Design the toothed hub that joins a brake disc to a motor shaft. It must pass 155 N m, and the disc has to slide on it by 0.15 each time the brake lifts.

The shaft is 42 in diameter. Two circlips leave 34 between them for the hub; call the front one zero. A key 12 x 8 x 32 with round ends stands 3 out of the shaft.

The disc has 34 internal teeth of module 2, 20° pressure angle, with tips on a 65.2 diameter and roots on 72.8. Its gaps are cut 0.1 wider at each flank, so they give the play to a hub tooth of full thickness. It lies from 14.7 to 31.7, and its teeth are coned over the first 4. It arrives from the rear, already shut in the brake, where nobody can see the teeth. Brake dust is about; there is no oil. Build rate: 1,500 a year.

Blind assembly shapes this hub. Its rear end is coned at 45° over 4.5, right down to the tooth roots, so the disc centres itself before the teeth have to find their gaps.

After both cones, 10.8 of full tooth remains in mesh. The 155 N m is 4.6 kN at the 68 pitch diameter; spread over 34 teeth, that is about 4 MPa, so the disc slides easily and wears slowly.

The key is loaded harder. Its 20 of straight flank stands 3 high and sees 7.4 kN, or 123 MPa. C45 takes that without hardening.

The hub is turned from bar, its keyway broached and its teeth hobbed, then blackened. The bore is 42.03, to slip on by hand. Between keyway corner and tooth root, 6.5 of steel remains. The length of 34 fills the space between the circlips.

CAD program (build123d, mm):

```python
"""Brake hub."""

import math
from build123d import *

HUB_SEAT_D = 42
HUB_KEY, HUB_KEY_RISE = (12, 8, 32), 3.3  # DIN 6885 A
HUB_L = 34
HUB_EDGE = 1
HUB_PLAY = 0.03
MODULE = 2
TEETH = 34
HUB_CONE = 4.5


def polar(r, angle):
    return r * math.cos(math.radians(angle)), r * math.sin(math.radians(angle))


def turned_by(point, angle):
    c, s = polar(1, angle)
    return point[0] * c - point[1] * s, point[0] * s + point[1] * c


def outline(corners, plane=Plane.XY):
    """A closed outline through corners (x, y) or (x, y, radius)."""
    with BuildSketch(plane) as sketch:
        Polygon(*[c[:2] for c in corners], align=None)
        for x, y, radius in [c for c in corners if len(c) > 2]:
            fillet(sketch.vertices().sort_by_distance((x, y, 0))[0], radius)
    return sketch.sketch


def half_section(corners):
    """The (radius, z) section of a round piece."""
    return outline(corners, Plane.XZ)


def spline_tooth(play, root, tip, points=3):
    """One flank of a 20 degree involute tooth that points along x, from the root to the tip, grown by play."""
    pitch_r, pressure = MODULE * TEETH / 2, math.radians(20)
    base = pitch_r * math.cos(pressure)

    def half_angle(r):
        roll = math.acos(base / max(r, base))
        return math.degrees((math.pi * MODULE / 4 + play) / pitch_r + math.tan(pressure) - pressure - math.tan(roll) + roll)

    return [polar(r, -half_angle(r)) for r in [root + (tip - root) * k / (points - 1) for k in range(points)]]


def spline_sketch(play, root, tip):
    flank = spline_tooth(play, root, tip)
    back = [(x, -y) for x, y in reversed(flank)]
    with BuildSketch() as sketch:
        with BuildLine():
            for a in [360 * k / TEETH for k in range(TEETH)]:
                ThreePointArc(*[turned_by(p, a) for p in flank])
                RadiusArc(turned_by(flank[-1], a), turned_by(back[0], a), -tip)
                ThreePointArc(*[turned_by(p, a) for p in back])
                RadiusArc(turned_by(back[-1], a), turned_by(flank[0], a + 360 / TEETH), -root)
        make_face()
    return sketch.sketch


HUB_ROOT_R, HUB_TIP_R = MODULE * (TEETH / 2 - 1.25), MODULE * (TEETH / 2 + 1)

r, R, e = (HUB_SEAT_D + HUB_PLAY) / 2, HUB_TIP_R + 0.01, HUB_EDGE
with BuildPart() as hub:
    extrude(spline_sketch(0, HUB_ROOT_R, HUB_TIP_R), HUB_L, dir=(0, 0, 1))
    revolve(half_section([(r + e, 0), (R - e, 0), (R, e), (R, HUB_L - HUB_CONE), (R - HUB_CONE - 0.1, HUB_L),
                          (r + e, HUB_L), (r, HUB_L - e), (r, e)]), Axis.Z, mode=Mode.INTERSECT)
    with BuildSketch():
        Rectangle(HUB_SEAT_D / 2 + HUB_KEY_RISE, HUB_KEY[0], align=(Align.MIN, Align.CENTER))
    extrude(amount=HUB_L, mode=Mode.SUBTRACT)

result = hub.part
```
